- Holds the front lens of a small sealed telescope, with a washable window ahead of it.
- Datum: the barrel's front face; distances ahead of it unless noted.
- Lens: 19 mm across, edge 4.5 thick. Its flat front rim lies at 7.8, and its crown stands 1.2 further forward. Clear opening 15.4.
- A threaded ring, 20 × 0.5 and 4 long, presses the lens from behind.
- Barrel: 24.8 outside; smooth bore 23.2 to 2.3 behind the datum, with a lead-in for the O-ring that narrows from 23.7 over the first 0.7; then thread 23 × 0.5 to 6.6 behind.
- O-rings of 1 mm cord: 16 bore at the lens, 21.5 at the barrel joint, both squeezed 20 %.
- Window: 16.2 × 1.2, pushed in by the user and gripped by a 16 × 1 silicone ring.
- IP65, daily disinfectant. Focus must not move when the cell is wiped.
- 8,000 a year.

Lens seat and barrel thread must share an axis, so the cell is turned from 6061-T6 with both cut in one chucking. The outside is polished and anodised; the bore is painted black against stray light.

A 24.2 mm flange is screwed home on the barrel's face, so the lens position doesn't depend on how a thread is set. Behind it a land fits the barrel's bore, then comes the O-ring groove, then the thread. The groove's floor is 21.6 mm across, which leaves 0.8 mm for the ring and 0.8 mm of wall over the retaining thread inside.

The lens sits on a metal ledge, which sets its place; its O-ring lies inside that ledge, in a recess 0.8 mm deep and 18.1 mm across. A thin web with a 15.4 mm opening separates it from the window's seat. The window rests 0.4 mm clear of the lens's crown.

At the front a 16.4 mm opening admits the window. A groove 17.8 mm across, behind a 0.9 mm lip, holds the silicone ring.

CAD program (CadQuery, mm):

```python
"""Objective cell. z = 0 is its front face, and z runs toward the eye; the barrel's front face, the brief's datum, is at z = 11.9."""

import cadquery as cq

FINE = 0.5
LEAD = 0.35
BREAK = 0.15
SQUEEZED = 0.8
GROOVE_W = 1.3
PLAY = 0.05  # on the lens's diameter, and on the radius of the land in the barrel
OBJECTIVE_D = 19
OBJECTIVE_T = 4.5
OBJECTIVE_CLEAR = 15.4
CELL_D, CELL_L, CELL_R, OPENING, LIP = 22, 18, 0.8, 16.4, 0.9
FLANGE_D, FLANGE_AT, FLANGE_T, FLANGE_BLEND = 24.2, 11.1, 0.8, 0.5
GUARD_D = 16.2
GUARD_SEAT = 2.5
CELL_THREAD = 23
CELL_LAND = 1
SEAL_BORE = 18.1
SEAL_AT = 3.3
RETAINER_THREAD = 20
RED_GROOVE_D = GUARD_D + 2 * SQUEEZED
OBJECTIVE_AT = SEAL_AT + SQUEEZED
RETAINER_AT = OBJECTIVE_AT + OBJECTIVE_T
BARREL_AT = FLANGE_AT + FLANGE_T
CELL_GROOVE_AT = BARREL_AT + CELL_LAND
BARREL_BORE = 23.2
CELL_ROOT_D = BARREL_BORE - 2 * SQUEEZED
CELL_OUT = [(CELL_D, 0), (CELL_D, FLANGE_AT), (FLANGE_D - 2 * BREAK, FLANGE_AT), (FLANGE_D, FLANGE_AT + BREAK),
            (FLANGE_D, BARREL_AT), (BARREL_BORE - 2 * PLAY, BARREL_AT),
            (BARREL_BORE - 2 * PLAY, CELL_GROOVE_AT), (CELL_ROOT_D, CELL_GROOVE_AT), (CELL_ROOT_D, CELL_GROOVE_AT + GROOVE_W),
            (CELL_THREAD, CELL_GROOVE_AT + GROOVE_W), (CELL_THREAD, CELL_L - LEAD), (CELL_THREAD - 2 * LEAD, CELL_L)]
CELL_MOUTH = [(OPENING + 2 * BREAK, 0), (OPENING, BREAK), (OPENING, LIP), (RED_GROOVE_D, LIP), (RED_GROOVE_D, LIP + GROOVE_W),
              (OPENING, LIP + GROOVE_W), (OPENING, GUARD_SEAT), (OBJECTIVE_CLEAR, GUARD_SEAT)]
CELL_IN = [(OBJECTIVE_CLEAR, SEAL_AT), (SEAL_BORE, SEAL_AT), (SEAL_BORE, OBJECTIVE_AT), (OBJECTIVE_D + PLAY, OBJECTIVE_AT),
           (OBJECTIVE_D + PLAY, RETAINER_AT - LEAD), (RETAINER_THREAD - FINE, RETAINER_AT - LEAD),
           (RETAINER_THREAD - FINE, RETAINER_AT + FINE), (RETAINER_THREAD, RETAINER_AT + FINE), (RETAINER_THREAD, CELL_L)]


def section(outside, inside):
    """The half section between two outlines."""
    return cq.Workplane("XZ").polyline([(d / 2, z) for d, z in outside + inside[::-1]]).close()


cell = section(CELL_OUT, CELL_MOUTH + CELL_IN).revolve(360, (0, 0), (0, 1))
cell = cell.faces("<Z").edges(cq.selectors.RadiusNthSelector(-1)).fillet(CELL_R)
cell = (
    cell.edges("%CIRCLE")
    .filter(lambda e: abs(e.Center().z - FLANGE_AT) < 0.01 and abs(e.radius() - CELL_D / 2) < 0.01)
    .fillet(FLANGE_BLEND)
)

result = cell
```
